The relief valve of a cleaner tank that works at 0.5 bar must open between 0.55 and 0.6 bar, and needs a moving piece to carry its rubber disc, 16 mm in diameter and 2 mm thick, 3,000 a year. Measured up from the seat, which has a 10 mm bore and a mean diameter of 10.5 mm, the cap above is 28.5 mm wide with side vents as far as 7 mm, then narrows to a 20 mm bore that ends in a flat floor at 33 mm. A spring of 12 mm inside and 14 mm outside diameter, 20 mm long as fitted, presses down from that floor with 4.5 N; the valve leans 19 degrees from upright, in damp air.

The spring alone would open the valve at 4.5 / 86.6 = 0.052 MPa, too near the working pressure. The poppet's weight supplies the rest. In brass it weighs about 43 g, or 0.4 N, so the valve opens at 4.9 / 86.6 = 0.057 MPa, or 0.57 bar. In plastic it would weigh some 6 g and open at 0.53 bar. C360 also turns easily and doesn't rust.

The disc is glued in a recess 1 mm deep, so half its thickness stands out and the metal never touches the seat.

The 19.6 mm body slides in the 20 mm bore. It is 12 mm long: nearly 6 mm is guided when shut, and the lower part stands in the wide chamber, where air can escape to the vents.

An 11 mm stem keeps the spring straight. It also stops the lift at about 3 mm; 2.5 mm would already open as much area as the 10 mm bore.

CAD program (CadQuery, mm):

```python
"""Poppet. z = 0 is its lower face, which the disc holds just under 1 mm above the seat."""

import cadquery as cq

DISC_D = 16
DISC_T = 2
POPPET = [(19, 0), (19.6, 0.3), (19.6, 12), (11, 12), (11, 28), (10, 29)]


def turned(outside):
    """A solid of revolution about z, from its outline."""
    points = [(d / 2, z) for d, z in outside]
    axis = [(0, outside[-1][1]), (0, outside[0][1])]
    return (
        cq.Workplane("XZ")
        .polyline(points + axis)
        .close()
        .revolve(360, (0, 0), (0, 1))
    )


poppet = turned(POPPET).cut(
    cq.Workplane("XY").circle(DISC_D / 2).extrude(DISC_T / 2)
)

result = poppet
```
